This underbody carries the working units of a 0.72 kg robot vacuum mop on dusty, damp floors; 200,000 a year. From the floor under the body's middle (mm, y forward) it meets the shell, 253.2 bore, at z 14, and 6 mm screw bosses of shell and deck ending at z 53.5 at (±60, 102), (±114, -14), (±97, -68); a gear case at z 36 over a 53.6 wheel turret at (0, 74); 4 mm brush spindles at (±88, 80), pulleys above z 49.9, 24 mm hubs from z 4 to 9, with 7 mm sockets up to z 14.2; 24 mm idlers on 2 x 18 pins at (±80, -70, 12); a fan motor in a ribbed sleeve, 26.8 across, under a 64 mm impeller at (0, -62); the seal of the bin's 36 x 7 inlet at (0, 6), z 35.9; an 18.6 x 69 cell at (54, 58, 19); a bumper switch at (2.7, 117, 18); and a charging socket on the left rim. It also meets a drive motor at (-41.5, 74), whose can ends at z 11 and whose shaft ends at z 7.4; a scraper with a 1.2 mm blade at y -1.4, held by a screwed strip at z 14.5; the fan's cover at z 25; the cell's strap at z 30.3; and a mop cloth's two 46 x 32 hook patches at (±38, -41), tilted by 2 degrees. Rigid parts must clear 3 mm.

So many seats in fixed relation call for one moulding, in ABS, which holds size and takes tapping screws. A 1.5 mm floor lies 7 mm up; only the nozzle's lip and a few local features go lower, the lip to 4 mm.

- Six hollow towers rise to the bosses of shell and deck, so that short screws reach them from below.
- A collar, 54.8 mm wide inside at its top and slightly wider below, clears the turret by 0.9 mm a side and carries the gear case.
- The brush hubs sit half sunk in wells. Each spindle runs in a 4.2 mm bush at the top of its tower.
- The idler pins snap up through 1.85 mm throats into 2 mm seats, so they need no clips.
- The fan's scroll is part of the floor and widens from 34.5 to 46 mm radius. Its motor pocket, 26.3 mm wide, squeezes the sleeve by 0.25 mm a side.
- Four walls box in the cell and tie each other if the robot is dropped.

CAD program (CadQuery, mm):

```python
"""Base."""

from math import cos, degrees, radians, sin, sqrt, tan
import cadquery as cq

THIN = 1.5
RIB = 1.0
DRAFT, PLAY, LEAD_IN = 0.6, 0.2, 0.3       # degrees; running clearance; chamfer at bores
BOSS = 4.4
PILOT = 1.7
BIG_BOSS = 6
BIG_HOLE = 3.2
SIDES = (1, -1)
R = 135
TOP = 67
EDGE_R = 1.5
SKIRT_Z, BASE_Z, BASE_R = 14, 7, 128.2
FLOOR = BASE_Z + THIN                      # inside of the base
BORE_R = 126.6
TOWER_Z = 53.5                             # where the base's screw towers meet their bosses
SHELL_SCREWS = [(s * 60, 102) for s in SIDES]
REAR_SCREWS = [(s * x, y) for x, y in ((114, -14), (97, -68)) for s in SIDES]
BASE_GATE = (0, -14)
SWITCH_X = 2.7
SWITCH_Y = 117
SWITCH_Z = 18
SWITCH_HOLES = [(s * 3.25, -1.75) for s in SIDES]
MODULE = 0.5
Z_MOTOR = 10
Z_WHEEL = 44
Z_PINION = 12
PIN_D = 2
TURRET_Y = 74
COLLAR_R = 27.4
CASE_Z = 36
PIN_Z = 35
MOUNT_R, MOUNT_ANGLES = 30.8, (15, 135, 255)
MOTOR_L = 25
MOTOR_SHAFT = 38
MOTOR_NOSE = 9.4
JOURNAL = 4
PULLEY_W = 3.6
BELT_Z = 51.7
IDLER_X, IDLER_Y, IDLER_R, IDLER_W, IDLER_PIN_L = 80, -70, 12, 9, 18
IDLER_THROAT = 1.85                        # through this the pin snaps into its seats
HUB_D = 24
BRUSH_X, BRUSH_Y = 88, 80                  # no further out than the wall leaves room for their pulleys
HUB_TOP = 9
SOCKET_D = 7
SOCKET_Z = 14.2
HUB_WELL_R, HUB_WELL_Z = 15.5, HUB_TOP + 0.5             # its recess in the base
INLET_Y, INLET_L, INLET_W, INLET_R = 6, 36, 7, 2         # the fan's 1.2 l/s rise through it at 5 m/s
LIP_Z, RISER_WALL = 4, 2.4                 # the nozzle's lower edge
DUCT_Z = 35.9
FAN_Y = -62
BACK_R = 27
SCROLL_Z, SCROLL_RADII, SCROLL_ANGLES, MOUTH = 25, (34.5, 46), (250, 555), (36, -120)
SCROLL_SCREW_ANGLES, WIRE_ANGLE, WIRE_SLOT = (320, 400, 485, 550), 515, 3.4
FAN_MOTOR_D = 24.4
FAN_MOTOR_Z = 12
SLEEVE_T, SLEEVE_L, SLEEVE_SQUEEZE = 1.2, 9, 0.25        # its rubber sleeve over the ribs, which the pocket clamps onto it
SLEEVE_LIP = 0.8
SCRAPER_Y, SCRAPER_T, KNEE_X, WING_L, WING_ANGLE = -1.4, 1.2, 19, 27, 45        # its wings lead the dirt to the nozzle
CLAMP_BACK, CLAMP_Z = 4.8, 14.5            # the clamp's screws stand so far behind the blade
CLOTH_W = 60
PATCH_L = 46
PATCH_W = 32
CLOTH_Y, CLOTH_T, PATCH_X, PATCH_T = -54, 3.5, 38, 1.8
CLOTH_TILT = 2                             # the patches hold its front half 1 to 2 clear of the floor, and the rest trails by its own weight
CELL_X, CELL_Y, CELL_Z, CELL_D, CELL_L, STRAP_PITCH = 54, 58, 19, 18.6, 69, 25  # 18650 with its protection board
CELL_PAD_T = 3
WIRE_GRIP = 1.9
WIRE_CLIPS = {"fan": (-54, 8), "fan rear": (-52, -20), "bump": (37.5, 76), "drive": (-61, 61), "jack": (-92, 2)}
JACK_ANGLE, JACK_R, JACK_SIZE, JACK_FLANGE = 197, 130.4, 7, 8   # on the left side


def slope(height, angle=DRAFT):
    return height * tan(radians(angle))


def polar(radius, angle, centre=(0, 0)):
    return centre[0] + radius * cos(radians(angle)), centre[1] + radius * sin(radians(angle))


def spiral(angle):
    """Radius of the scroll."""
    (r0, r1), (a0, a1) = SCROLL_RADII, SCROLL_ANGLES
    return r0 + (r1 - r0) * (angle - a0) / (a1 - a0)


def spot(x, y, z=0):
    return cq.Location(cq.Vector(x, y, z))


def turn(angle, axis=(0, 0, 1)):
    return cq.Location(cq.Vector(0, 0, 0), cq.Vector(*axis), angle)


TURRET, FAN = (0, TURRET_Y), (0, FAN_Y)
STAGE = MODULE * (Z_WHEEL + Z_PINION) / 2
GEAR_PIN = (-2 * STAGE, TURRET_Y)
MOTOR_X = -2 * STAGE - MODULE * (Z_WHEEL + Z_MOTOR) / 2
BRUSHES = [(s * BRUSH_X, BRUSH_Y) for s in SIDES]
IDLERS = [(s * IDLER_X, IDLER_Y) for s in SIDES]
MOUNTS = [polar(MOUNT_R, a, TURRET) for a in MOUNT_ANGLES]
SCROLL_SCREWS = [polar(spiral(a) + 3.2, a, FAN) for a in SCROLL_SCREW_ANGLES]
WING_MIDDLE = polar(WING_L / 2, WING_ANGLE, (KNEE_X, SCRAPER_Y))
WING_SCREW = polar(CLAMP_BACK, WING_ANGLE - 90, WING_MIDDLE)
CLAMP_SCREWS = [(-WING_SCREW[0], WING_SCREW[1]), (0, SCRAPER_Y - CLAMP_BACK), WING_SCREW]
STRAP_SCREWS = [(CELL_X + s * STRAP_PITCH / 2, CELL_Y) for s in SIDES]
STRAP_Z = CELL_Z + CELL_D / 2 + CELL_PAD_T - 1
BUSH_TOP = BELT_Z - PULLEY_W / 2 - PLAY
SWITCH_POSTS = [(x + SWITCH_X, y + SWITCH_Y) for x, y in SWITCH_HOLES]
POCKET_R = FAN_MOTOR_D / 2 + SLEEVE_T - SLEEVE_SQUEEZE
MOTOR_TAIL_Z = CASE_Z + MOTOR_NOSE - MOTOR_SHAFT
ON_CLOTH = spot(0, CLOTH_Y - CLOTH_W / 2) * turn(CLOTH_TILT, (1, 0, 0)) * spot(0, CLOTH_W / 2)
ON_PATCH = [ON_CLOTH * spot(s * PATCH_X, (CLOTH_W - PATCH_W) / 2 - 1, CLOTH_T) for s in SIDES]


def put(tool, places):
    """Copies of a tool at points or locations."""
    locations = [p if isinstance(p, cq.Location) else spot(*p) for p in places]
    return cq.Workplane(obj=cq.Compound.makeCompound([tool.val().moved(loc) for loc in locations]))


def oblong(width, length, radius=0):
    plan = cq.Sketch().rect(width, length)
    return plan.vertices().fillet(radius).reset() if radius else plan


def inlet_plan(grow=0):
    return oblong(INLET_L + 2 * grow, INLET_W + 2 * grow, INLET_R + grow)


def chevron(front, back, past=0):
    """Outline of a band along the scraper's blade, between two distances ahead of it; it runs past the wings' tips."""
    tip = polar(WING_L + past, WING_ANGLE, (KNEE_X, SCRAPER_Y))

    def right(ahead):
        return [(KNEE_X - slope(ahead, WING_ANGLE / 2), SCRAPER_Y + ahead), polar(ahead, WING_ANGLE + 90, tip)]

    half = right(back) + right(front)[::-1]
    return half + [(-x, y) for x, y in half[::-1]]


def scroll_plan(z, wall=0, inset=0):
    """The volute, widening from its tongue to the mouth behind the exhaust slots; with a wall, its outside."""
    first, last = SCROLL_ANGLES[0] + (21 if wall else 0), SCROLL_ANGLES[1]
    root, grow = spiral(first) + wall, wall - inset
    # The tongue's long flank faces 243.5 degrees, and its end faces back along the spiral
    tip_r = root + 1.6 + inset * tan(radians((333.5 - first) / 2))
    first -= degrees(inset / root)
    points = [polar(spiral(a) + grow, a, FAN) for a in (first + (last - first) * k / 8 for k in range(9))]
    left, right = (-MOUTH[0] - grow, MOUTH[1]), (MOUTH[0] + grow, MOUTH[1] + 0.6 * grow)
    plan = cq.Workplane("XY", origin=(0, 0, z)).moveTo(*points[0])
    for k in range(0, 8, 2):
        plan = plan.threePointArc(points[k + 1], points[k + 2])
    for point in (left, (left[0], -R), (right[0], -R), right, polar(tip_r, first, FAN)):
        plan = plan.lineTo(*point)
    return plan.close().val()


def scroll_block(wall, z0, z1):
    """Has the volute's plan at z0, and narrows by the draft toward z1."""
    plans = [scroll_plan(z0, wall), scroll_plan(z1, wall, slope(abs(z1 - z0)))]
    return cq.Workplane(obj=cq.Solid.makeLoft(plans, True))


def prism(plan, z0, z1, draft=0):
    """Has the plan at z0, and narrows by the draft toward z1."""
    solid = cq.Workplane("XY").placeSketch(plan).extrude(abs(z1 - z0), taper=draft)
    return (solid if z1 > z0 else solid.mirror("XY")).translate((0, 0, z0))


def spun(profile):
    """A profile of (radius, z) revolved about z."""
    return cq.Workplane("XZ").polyline(profile).close().revolve(360, (0, 0, 0), (0, 1, 0))


def peg(diameter, z0, z1, draft=DRAFT):
    """Round, rooted at z0, with the diameter at its tip z1."""
    return spun([(0, z0), (diameter / 2 + slope(abs(z1 - z0), draft), z0), (diameter / 2, z1), (0, z1)])


def bore(diameter, mouth, end, draft=0):
    """A hole with a lead-in at its mouth and the diameter at its end. It is straight unless a draft is given."""
    r = diameter / 2 + slope(mouth - end, draft)
    return spun([(0, mouth), (r + LEAD_IN, mouth), (r, mouth - LEAD_IN), (diameter / 2, end), (0, end)])


def boss(body, places, top, pilot=PILOT, depth=10):
    """Adds screw bosses with their cored pilot holes."""
    depth = min(depth, top - FLOOR)
    hole = bore(pilot - 2 * slope(depth - 5), top, top - depth, DRAFT)
    return body.union(put(peg(BOSS, FLOOR, top, 0.8), places)).cut(put(hole, places))


def cored_boss(body, places, top):
    """Adds tall bosses on the base, cored out from below."""
    return boss(body, places, top, depth=7.5).cut(put(peg(2.2, BASE_Z, top - 9), places))


def arch(radius, centre, foot, draft, reach):
    """A round-topped bar along x about the height `centre`, which opens toward `foot`."""
    x, z = radius * cos(radians(draft)), centre + radius * sin(radians(draft))
    wide = radius + slope(centre - foot, draft)
    return (
        cq.Workplane("YZ")
        .moveTo(x, z)
        .threePointArc((0, centre + radius), (-x, z))
        .lineTo(-wide, foot)
        .lineTo(wide, foot)
        .close()
        .extrude(reach, both=True)
    )


def idler_hood(grow, foot):
    """The arched housing over an idler, or the room in it."""
    side = arch(IDLER_R + 1.2 + grow, IDLER_R, foot, 3, IDLER_W)
    return side.intersect(prism(oblong(IDLER_W + 1.4 + 2 * grow, 40), BASE_Z, 30, 1))


def pin_seat():
    """An idler pin's seat, which opens downward through a throat."""
    r, throat = PIN_D / 2, IDLER_THROAT / 2
    z = IDLER_R - sqrt(r ** 2 - throat ** 2)
    seat = (
        cq.Workplane("YZ")
        .moveTo(throat, z)
        .threePointArc((0, IDLER_R + r), (-throat, z))
        .lineTo(-throat - 0.9, BASE_Z)
        .lineTo(throat + 0.9, BASE_Z)
        .close()
        .extrude(IDLER_PIN_L, both=True)
    )
    return seat.intersect(prism(oblong(IDLER_PIN_L + 0.6, 10), BASE_Z, 2 * IDLER_R, 1))


def on_fan(radius, angle):
    return spot(*FAN) * turn(angle) * spot(radius, 0)


def make_base():
    # Dish, whose edge shows under the shell
    base = spun([(0, BASE_Z), (BASE_R - 0.7, BASE_Z), (BASE_R, SKIRT_Z), (BASE_R - 2, SKIRT_Z), (BASE_R - 2.5, FLOOR), (0, FLOOR)])
    base = base.faces("<Z").edges("%CIRCLE").fillet(EDGE_R)

    # Ribs that centre the shell, and floor ribs
    centring = [(BORE_R - 5, FLOOR), (BORE_R - 0.1, FLOOR), (BORE_R - 0.2, SKIRT_Z + 2), (BORE_R - 1.2, SKIRT_Z + 3), (BORE_R - 2.5, SKIRT_Z + 3)]
    rib = cq.Workplane("YZ").polyline(centring).close().extrude(1, both=True)
    rib = rib.intersect(prism(oblong(RIB + 0.3, 3 * R), FLOOR, SKIRT_Z + 4, DRAFT))
    base = base.union(put(rib, [turn(s * a) for s in SIDES for a in (10, 62, 80, 118, 140, 158)]))
    for x, y, size in ((88, 18, (74, RIB)), (88, -32, (66, RIB)), (72, 10, (RIB, 110))):
        base = base.union(put(prism(oblong(*size), FLOOR, FLOOR + 2.5), [(s * x, y) for s in SIDES]))

    # Sloping seats for the cloth's patches
    base = base.union(put(prism(oblong(PATCH_L + 1, PATCH_W + 1, 1.5), PATCH_T + 1, PATCH_T, 10), ON_PATCH))
    base = base.cut(put(prism(oblong(PATCH_L + 1.4, PATCH_W + 1.4, 1.7), PATCH_T - 1, PATCH_T, 10), ON_PATCH))

    # Screw towers
    towers = SHELL_SCREWS + REAR_SCREWS
    base = (
        base.union(put(peg(BIG_BOSS + 2.8, FLOOR, TOWER_Z + 1.2), towers))
        .cut(put(peg(BIG_BOSS + PLAY, BASE_Z, TOWER_Z - THIN), towers))
        .cut(put(bore(BIG_BOSS + PLAY, TOWER_Z + 1.2, TOWER_Z), towers))
        .cut(put(peg(BIG_HOLE, TOWER_Z - THIN, TOWER_Z, 0), towers))
    )

    # Turret collar that carries the gear case, and a backstop for the drive motor with a sump for its shaft
    base = base.union(put(peg(2 * (COLLAR_R + THIN), FLOOR, CASE_Z), [TURRET]))
    base = cored_boss(base, MOUNTS, CASE_Z)
    base = base.cut(put(peg(2 * COLLAR_R, BASE_Z, CASE_Z), [TURRET]))
    base = base.cut(put(prism(oblong(8, 5.2), CASE_Z, PIN_Z - 1.4), [GEAR_PIN]))
    stop, sump = CASE_Z - MOTOR_L - 0.4, MOTOR_TAIL_Z - 0.8
    backstop = spun([(0, sump - 1.2), (3, sump - 1.2), (5.4, BASE_Z), (6.8, BASE_Z), (6.8, stop), (0, stop)])
    hollow = spun([(0, sump), (2.4, sump), (5.4, FLOOR - 0.4), (5.45, stop), (0, stop)])
    base = base.union(put(backstop, [(MOTOR_X, TURRET_Y)])).cut(put(hollow, [(MOTOR_X, TURRET_Y)]))

    # Brush towers with their bushes, over the hubs' recesses
    roof = spun([(0, FLOOR), (HUB_WELL_R + 1, FLOOR), (HUB_WELL_R - 1, HUB_WELL_Z + THIN), (0, HUB_WELL_Z + THIN)])
    within = cq.Workplane("XY").circle(BASE_R - 1.5).extrude(TOP)
    well = spun([(0, BASE_Z), (HUB_WELL_R, BASE_Z), (HUB_D / 2 + 1, HUB_WELL_Z), (0, HUB_WELL_Z)])
    base = (
        base.union(put(roof, BRUSHES).intersect(within))
        .union(put(peg(JOURNAL + 3.4, FLOOR, BUSH_TOP, 2.2), BRUSHES))
        .cut(put(well, BRUSHES))
        .cut(put(peg(SOCKET_D + 0.3, BASE_Z, SOCKET_Z + 0.6), BRUSHES))
        .cut(put(peg(JOURNAL + 0.8, SOCKET_Z + 0.6, BUSH_TOP - 5, 2), BRUSHES))
        .cut(put(bore(JOURNAL + PLAY, BUSH_TOP, BUSH_TOP - 5, DRAFT), BRUSHES))
    )

    # Nozzle and its riser; scraper slit and clamp bosses
    inlet = [(0, INLET_Y)]
    base = (
        base.union(put(prism(inlet_plan(RISER_WALL), BASE_Z, DUCT_Z, DRAFT), inlet))
        .union(put(prism(inlet_plan(RISER_WALL), BASE_Z, LIP_Z, 20), inlet))
        .cut(put(prism(inlet_plan(), LIP_Z, DUCT_Z, DRAFT), inlet))
    )
    slit = chevron(SCRAPER_T / 2 + 0.25, -SCRAPER_T / 2 - 0.25, 0.3)
    base = base.cut(cq.Workplane("XY", origin=(0, 0, BASE_Z)).polyline(slit).close().extrude(THIN))
    base = boss(base, CLAMP_SCREWS, CLAMP_Z)

    # The sprue stands on this stud, and is cut off level with the nozzle's lip
    base = base.union(put(peg(5, BASE_Z, LIP_Z, 5), [BASE_GATE]))

    # Fan scroll, a pocket for its motor, and a channel that keeps the wires under the impeller
    back = MOUTH[1] + 2
    scroll = scroll_block(1.7, FLOOR, SCROLL_Z).cut(scroll_block(0, SCROLL_Z, FLOOR))
    base = base.union(scroll.intersect(prism(oblong(120, -back), FLOOR, SCROLL_Z, 2).translate((0, back / 2, 0))))
    base = cored_boss(base, SCROLL_SCREWS, SCROLL_Z)
    pocket = FAN_MOTOR_Z + SLEEVE_L + 1.5
    room = spun([(0, FLOOR), (POCKET_R - 0.1, FLOOR), (POCKET_R + 0.05, pocket - 1.2), (POCKET_R + 0.4, pocket), (0, pocket)])
    base = base.union(put(peg(2 * POCKET_R + 2.4, FLOOR, pocket), [FAN])).cut(put(room, [FAN]))
    rests = [on_fan(POCKET_R - 1, WIRE_ANGLE + 30 + 60 * k) for k in range(6)]
    base = base.union(put(prism(oblong(3, 1.2), FLOOR, FAN_MOTOR_Z - SLEEVE_LIP, DRAFT), rests))
    slots = [on_fan(radius, WIRE_ANGLE) for radius in (POCKET_R, spiral(WIRE_ANGLE) + 0.8)]
    base = base.cut(put(prism(oblong(6, WIRE_SLOT + 0.4), SCROLL_Z, FLOOR, DRAFT), slots))
    channel = [on_fan(BACK_R, WIRE_ANGLE) * spot(0, s * (WIRE_GRIP + RIB) / 2) for s in SIDES]
    base = base.union(put(prism(oblong(18, RIB), FLOOR, FLOOR + THIN), channel))

    # Idler hoods, into which wheel and pin snap from below
    housing = arch(PIN_D / 2 + 1.4, IDLER_R, FLOOR, 8, IDLER_PIN_L)
    housing = housing.intersect(prism(oblong(IDLER_PIN_L + 3.2, 10), FLOOR, 2 * IDLER_R, 1))
    base = (
        base.union(put(housing, IDLERS))
        .union(put(idler_hood(THIN, FLOOR), IDLERS))
        .cut(put(idler_hood(0, BASE_Z), IDLERS))
        .cut(put(pin_seat(), IDLERS))
    )

    # Cell box, whose side walls tie its end walls against a fall; cradle ribs, and the strap's bosses
    cell = [(CELL_X, CELL_Y)]
    base = (
        base.union(put(prism(oblong(CELL_D + 3.2, CELL_L + 4.4, 1.5), FLOOR, CELL_Z + 2, DRAFT), cell))
        .cut(put(prism(oblong(CELL_D + 0.8, CELL_L + 0.8), CELL_Z + 2, FLOOR, DRAFT), cell))
        .union(put(prism(oblong(CELL_D + 1.5, 1.4), FLOOR, CELL_Z - 4, DRAFT), [(CELL_X, CELL_Y + s * 20) for s in SIDES]))
        .cut(put(cq.Workplane("XZ").center(0, CELL_Z + 0.2).circle((CELL_D + 0.4) / 2).extrude(25, both=True), cell))
    )
    base = cored_boss(base, STRAP_SCREWS, STRAP_Z)

    # Posts for the bumper switch
    base = boss(base, SWITCH_POSTS[:1], SWITCH_Z, pilot=1.55)
    base = base.union(put(peg(3.6, FLOOR, SWITCH_Z), SWITCH_POSTS[1:]))
    base = base.union(put(peg(1.85, SWITCH_Z, SWITCH_Z + 3), SWITCH_POSTS[1:]))

    # Slotted cradle for the charging socket, deeper on the side that takes the plug's push
    jack = turn(JACK_ANGLE) * spot(JACK_R - JACK_FLANGE, 0)
    cheeks = [jack * spot(-1.6, s * (JACK_SIZE + 2.8) / 2) for s in SIDES]
    base = (
        base.union(put(prism(oblong(9.6, 2.6), FLOOR, SKIRT_Z + JACK_SIZE, DRAFT), cheeks))
        .union(put(prism(oblong(1.5, JACK_SIZE + 2), FLOOR, SKIRT_Z, DRAFT), [jack]))
        .cut(put(prism(oblong(1.9, 2 * JACK_SIZE), SKIRT_Z + JACK_SIZE, SKIRT_Z, DRAFT), [jack]))
    )

    # Wire clips: pairs of pegs that pinch the wires and spare their solder joints
    clips = [(x + s * (WIRE_GRIP + 1.8) / 2, y) for x, y in WIRE_CLIPS.values() for s in SIDES]
    return base.union(put(peg(1.8, FLOOR, FLOOR + 7), clips))


result = make_base()
```
